Job: hold three stacked walls of a toy car's chassis together, so that a child can join them and take them apart by hand.

Measure from the first joint face. Wall one runs from -8 to 0 mm, a loose beam from 0 to 8, wall three from 8 to 16. The aligned holes are 4.8 mm, with a recess at least 6.2 mm wide and 0.8 deep at both ends of each. Nothing may stand out at either end. The beam must stay on by itself while the child fetches the last wall. Two of these share a joint. When the car is picked up by its middle, each is pulled with about 7 N. We need 80,000 a year.

Three walls and three moments of assembly call for three catches on one 24 mm pin. I mould it in nylon, which stands repeated springing.

The shank is 4.76 mm with a 3.2 mm bore. A 6 mm collar, 0.7 mm to each side of the first joint, stops it at the right depth. Each end is slotted and has a 5.2 mm lip that opens in the last recess. The lip's back slopes at 30 degrees, so a firm pull frees it.

A smaller bead of 5.1 mm sits in the beam's far recess and keeps the beam on. A closed tube there would hardly give, so a slot 2.4 wide and 8 long runs past the bead and lets it spring in.

The lips are oval, as the arms bend one way only. A tapered core from each end forms the bore. The pull-out force is to be tested against 7 N.

The part in build123d (millimetres):

```python
"""Long pin."""

import math
from build123d import *

UP, DOWN = (Align.CENTER, Align.CENTER, Align.MIN), (Align.CENTER, Align.CENTER, Align.MAX)
CUT, COMMON = Mode.SUBTRACT, Mode.INTERSECT
DRAFT = 0.6
TAPER = math.tan(math.radians(DRAFT))
GRID = 8
CBORE_H = 0.8
PIN_D, PIN_BORE, COLLAR_D, COLLAR_H = 4.76, 3.2, 6, 0.7
LIP_D, LIP_FLATS, NOSE_D, SLOT_W, SLOT_L = 5.2, 4.84, 4.5, 1.2, 6
LIP_RAMP, LIP_LAND = 30, 0.1  # the lip's back slopes so that fingers pull the pin out again
LIP_RISE = (LIP_D - PIN_D) / 2 / math.tan(math.radians(LIP_RAMP))
GRIP = GRID - CBORE_H - 0.2  # the lip starts 0.2 inside the hole, so its slope stays sprung against the edge, by about 0.1 a side
BEAD_D, BEAD_SLOT_L = 5.1, 8  # the long pin's middle catch
WAIST_W = 2.4


def turned(points):
    """A profile of (radius, z) points, to be revolved about z."""
    with BuildSketch(Plane.XZ) as profile:
        with BuildLine():
            Polyline(points, close=True)
        make_face()
    return profile.sketch


def pin_end(length, grip):
    """The outline of a pin's end; the snap lip begins after grip."""
    return [(PIN_D / 2, grip), (LIP_D / 2, grip + LIP_RISE), (LIP_D / 2, grip + LIP_RISE + LIP_LAND), (NOSE_D / 2, length - 0.05), (PIN_BORE / 2, length - 0.05)]


def shank(outline, collar):
    """The revolved outline and a collar between those heights. Lips are oval, as the arms spring one way only; the collar's flats take the gate."""
    with BuildPart() as body:
        revolve(turned(outline), Axis.Z)
        with BuildSketch():
            SlotOverall(LIP_D + 0.04, LIP_FLATS)
        extrude(amount=2 * GRID, both=True, mode=COMMON)
        with BuildSketch(Plane.XY.offset(collar[0])):
            Circle(COLLAR_D / 2)
            Rectangle(GRID, LIP_FLATS, mode=COMMON)
            Circle(PIN_BORE / 2 + 0.2, mode=CUT)
        extrude(amount=collar[1] - collar[0])
    return body.part


def pin(length, grip, collar=(-COLLAR_H, COLLAR_H), slots=(SLOT_L, SLOT_L)):
    """A hollow pin, slotted at both ends: one grid long below z = 0, and that long above."""
    lower, half = [(r, -z) for r, z in pin_end(GRID, GRIP)], (length + GRID) / 2
    with BuildPart() as body:
        add(shank([*lower[::-1], *pin_end(length, grip), (PIN_BORE / 2 - half * TAPER, half - GRID)], collar))
        with Locations((0, 0, -GRID)):
            Box(SLOT_W, GRID, slots[0], align=UP, mode=CUT)
        with Locations((0, 0, length)):
            Box(SLOT_W, GRID, slots[1], align=DOWN, mode=CUT)
    return body.part


rise = (BEAD_D - LIP_FLATS) / 2 / math.tan(math.radians(LIP_RAMP))
with BuildPart() as bead:
    with BuildSketch(Plane.XY.offset(GRID - CBORE_H)):
        SlotOverall(BEAD_D, LIP_FLATS)
    extrude(amount=CBORE_H)
    revolve(turned([(PIN_BORE / 2 + 0.2, GRIP), (PIN_D / 2 - 0.1, GRIP), (BEAD_D / 2 + 0.02, GRID - CBORE_H + rise + 0.1), (BEAD_D / 2 + 0.02, GRID - rise - 0.1),
                    (PIN_D / 2 - 0.1, GRID + 0.2), (PIN_BORE / 2 + 0.2, GRID + 0.2)]), Axis.Z, mode=COMMON)
with BuildPart() as body:
    add([pin(2 * GRID, GRID + GRIP, slots=(SLOT_L, SLOT_L - 1)), bead.part])
    with Locations((0, 0, GRID - SLOT_L)):  # lets the bead spring in
        Box(WAIST_W, GRID, BEAD_SLOT_L, align=UP, mode=CUT)

result = body.part
```
